Design the holder for a pleated filter cloth that owners slide out of a debris basket and rinse under a tap. 40,000 a year.

The cloth is 236 mm wide, 78.5 high and 10.5 deep over its pleats, and has to be bonded in along all its edges. Water passes it toward the basket's wall, about 9.5 m³/h, and leaves by four windows there. Taking the holder's seat in the basket as zero height, the windows reach from 4 to 78.5; each is 54 wide, with middles at ±29.5 and ±88.5.

Two ribs, one at each side, keep the holder against that wall. The gap behind them is 12.7 mm at the seat and widens to 14.5 mm at a height of 78. The basket is 245 wide inside, but two guides beside the seat leave only 240.4 there; its cover comes down to 83. Chlorinated water, leaves, sand, wet fingers.

The holder is a shallow tray, 240 × 82.6 mm. Its back lies flat on the basket's wall and repeats the four windows, so the water leaves freely and the bars between them back the cloth. Total window area is 4 × 54 × 74.5 = 16,100 mm², or 0.16 m/s at 9.5 m³/h.

The back is 1.5 mm thick and the side walls are 2 mm. At the foot the tray is 12.5 mm deep, which leaves 11 mm for the 10.5 mm pleats, and hot melt bonds the cloth's edges in.

The depth grows to 14.4 mm at the top, following the gap behind the ribs. So the tray drops in loosely and becomes snug only in its last millimetres, where it lies close to the wall; pulling it up frees it at once.

ASA, as an open tray with a flat back, is injection moulded in a two-part tool without slides.

The part in build123d (millimetres):

```python
"""Cartridge frame. A tray with the basket's windows; x runs up the wall. It is deeper at its top, so that the basket's ribs keep it close to the wall. Places and heights among the constants are the robot's, with z up and the seat at 61."""

import math
from build123d import *

FINE_DRAFT = 0.6  # degrees, on the tray's walls and on the basket's ribs, which the tray's depth follows
DECK_Z = 148
BASKET_FOOT = 41.4
BASKET_WALL = 2
BASKET_TOP = DECK_Z + BASKET_WALL
BASKET_ROWS = {BASKET_FOOT: (54, 89.5, 124.5), BASKET_TOP: (52.6, 122.3, 125.9)}  # z: inner and outer x, half width
MESH_Y, MESH_W, MESH_Z = (-88.5, -29.5, 29.5, 88.5), 54, (65, 139.5)  # the windows that the cartridge covers
CARTRIDGE_Z, CARTRIDGE_Y, CARTRIDGE_T = (61, 143.6), 120, 12.5


def tan(degrees):
    return math.tan(math.radians(degrees))


def oblong(u0, u1, v0, v1, r=0):
    return [(u0, v0, r), (u1, v0, r), (u1, v1, r), (u0, v1, r)]


def place(axis, u, v, w):
    """The point at w along the axis; u and v are the two other coordinates in the order x, y, z."""
    return Vector({"x": (w, u, v), "y": (u, w, v), "z": (u, v, w)}[axis])


def outline(points, axis="z", at=0, inset=0):
    """A closed wire square to the axis, through corners (u, v) or (u, v, radius), drawn in by inset."""
    spots = [Vector(p[0], p[1]) for p in points]
    hand = math.copysign(1, sum(a.cross(b).Z for a, b in zip(spots, spots[1:] + spots[:1])))
    runs = []
    for k, p in enumerate(points):
        before, after = (spots[k] - spots[k - 1]).normalized(), (spots[(k + 1) % len(spots)] - spots[k]).normalized()
        turn = math.atan2(before.cross(after).Z, before.dot(after))
        inward = Vector(0, 0, hand).cross(before + after).normalized()
        corner, convex = spots[k] + inward * (inset / math.cos(turn / 2)), math.copysign(1, turn * hand)
        if len(p) > 2 and p[2] and abs(turn) > 1e-4:
            radius = max(p[2] - convex * inset, 0.3)
            reach, sag = radius * abs(math.tan(turn / 2)), radius * (1 / math.cos(turn / 2) - 1)
            runs.append([corner - before * reach, corner + inward * (convex * sag), corner + after * reach])
        else:
            runs.append([corner])
    runs, edges = [[place(axis, q.X, q.Y, at) for q in run] for run in runs], []
    for run, following in zip(runs, runs[1:] + runs[:1]):
        if len(run) == 3:
            edges.append(Edge.make_three_point_arc(*run))
        edges.append(Edge.make_line(run[-1], following[0]))
    return Wire(edges)


def prism(points, axis, start, end, draft=0, inset=0):
    """An outline extruded along the axis from start to end, narrowing by the draft (widening if that is negative)."""
    first = outline(points, axis, start, inset)
    if not draft:
        return Solid.extrude(Face(first), place(axis, 0, 0, end - start))
    return Solid.make_loft([first, outline(points, axis, end, inset + abs(end - start) * tan(draft))], ruled=True)


BASKET_LEAN = math.degrees(math.atan2(BASKET_ROWS[BASKET_FOOT][0] - BASKET_ROWS[BASKET_TOP][0], BASKET_TOP - BASKET_FOOT))  # of the wall with the windows
CARTRIDGE_H, CARTRIDGE_FLOOR = CARTRIDGE_Z[1] - CARTRIDGE_Z[0], 1.5


def cartridge_room(start, end, inset=0):
    return prism(oblong(0, CARTRIDGE_H, -CARTRIDGE_Y, CARTRIDGE_Y), "z", start, end, -FINE_DRAFT, BASKET_WALL + inset)


deep, low = CARTRIDGE_T + CARTRIDGE_H * tan(BASKET_LEAN + FINE_DRAFT), CARTRIDGE_Z[0]
with BuildPart() as frame:
    add(prism(oblong(0, CARTRIDGE_H, -CARTRIDGE_Y, CARTRIDGE_Y, 1), "z", 0, deep, FINE_DRAFT))
    add(prism([(0, 0), (CARTRIDGE_H, 0), (CARTRIDGE_H, deep), (0, CARTRIDGE_T)], "y", -130, 130), mode=Mode.INTERSECT)
    add([cartridge_room(CARTRIDGE_FLOOR, deep + 1), *[prism(oblong(MESH_Z[0] - low, MESH_Z[1] - low, y - MESH_W / 2, y + MESH_W / 2, 3), "z", -1, 3) for y in MESH_Y]],
        mode=Mode.SUBTRACT)

result = frame.part
```
